Six motor speed controllers, each 5 by 14 by 28 mm and 6 g, must stand upright round the middle of a power board, one toward each arm at 60° steps from 0°. Their backs belong 15 mm from the centre, and their supply leads go down to solder pads on an 18 mm radius. Two 6.5 mm battery leads and some thinner cables come down the middle, within 12 mm of the centre. A current sensor 8 mm high stands on the board and reaches out to a 16.3 mm radius. The board has three 3.2 mm screw holes on a 30 mm radius, at 90°, 210° and 330°. From 30 mm above the board upward, hinges leave a radius of 26 mm. Launch reaches 21 g, and ten aircraft are built a year.

At 21 g a controller pulls with only 1.2 N, so access and cable room decide the shape. It is a hexagonal ring on three legs, printed in PA12 as one piece.

The ring is 36 mm across its flats with a 26 mm bore for the cables. Each flat has a slot 14.6 mm wide and 3 mm deep. A controller taped into it stands 2 mm proud, with its outer face open to the air. Behind it 2 mm of wall remains.

The ring starts 12 mm above the board. That clears the 8 mm sensor and leaves the solder pads in reach. It ends at 40 mm, level with the controllers' tops, and its corners lie at 21 mm, inside the hinges.

The legs are 2.6 mm thick and end in feet 3 mm thick, with 3.4 mm holes over the board's own. The same screws can then hold rack and board.

The model, in CadQuery:

```python
"""Controller rack. Holds a speed controller toward each arm; the battery leads run down its middle"""

from math import cos, radians, sin
import cadquery as cq

CLEAR = {2: 2.4, 2.5: 2.9, 3: 3.4, 4: 4.1}  # clearance holes, by screw size
PRINT_PLAY = 0.3  # a side, wherever a printed pocket takes another piece
ARM_AZIMUTHS = [60 * k for k in range(6)]
COLUMN_AZIMUTHS = [30 + a for a in ARM_AZIMUTHS]
LONG_AZIMUTHS = COLUMN_AZIMUTHS[1::2]
BOARD_SCREW_R = 30
RACK_BORE, RACK_SEAT, RACK_RIB, RACK_LOW, RACK_FOOT = 26, 15, 3, 12, 3
ESC = (5, 14, 28)


def polar(radius, angle):
    return radius * cos(radians(angle)), radius * sin(radians(angle))


pockets = (
    cq.Workplane("XY", origin=(0, 0, RACK_LOW))
    .polarArray(RACK_SEAT + ESC[0] / 2, ARM_AZIMUTHS[0], 360, len(ARM_AZIMUTHS))
    .rect(ESC[0], ESC[1] + 2 * PRINT_PLAY)
    .extrude(ESC[2])
)
part = (
    cq.Workplane("XY", origin=(0, 0, RACK_LOW))
    .polyline([polar((RACK_SEAT + RACK_RIB) / cos(radians(30)), a) for a in COLUMN_AZIMUTHS])
    .close()
    .moveTo(0, 0)
    .circle(RACK_BORE / 2)
    .extrude(ESC[2])
    .cut(pockets)
)

leg = (
    cq.Workplane("XZ")
    .polyline([
        (BOARD_SCREW_R - 7, 0),
        (BOARD_SCREW_R - 3.5, 0),
        (BOARD_SCREW_R - 3.5, RACK_LOW),
        (RACK_SEAT + 4, 2 * RACK_LOW),
        (RACK_SEAT, 2 * RACK_LOW),
        (RACK_SEAT, RACK_LOW),
    ])
    .close()
    .extrude(1.3, both=True)
)
for azimuth in LONG_AZIMUTHS:
    part = part.union(leg.rotate((0, 0, 0), (0, 0, 1), azimuth))

feet = (
    cq.Workplane("XY")
    .polarArray(BOARD_SCREW_R - 1.5, LONG_AZIMUTHS[0], 360, len(LONG_AZIMUTHS))
    .slot2D(11, 8)
    .polarArray(BOARD_SCREW_R, LONG_AZIMUTHS[0], 360, len(LONG_AZIMUTHS))
    .circle(CLEAR[3] / 2)
    .extrude(RACK_FOOT)
)

result = part.union(feet)
```
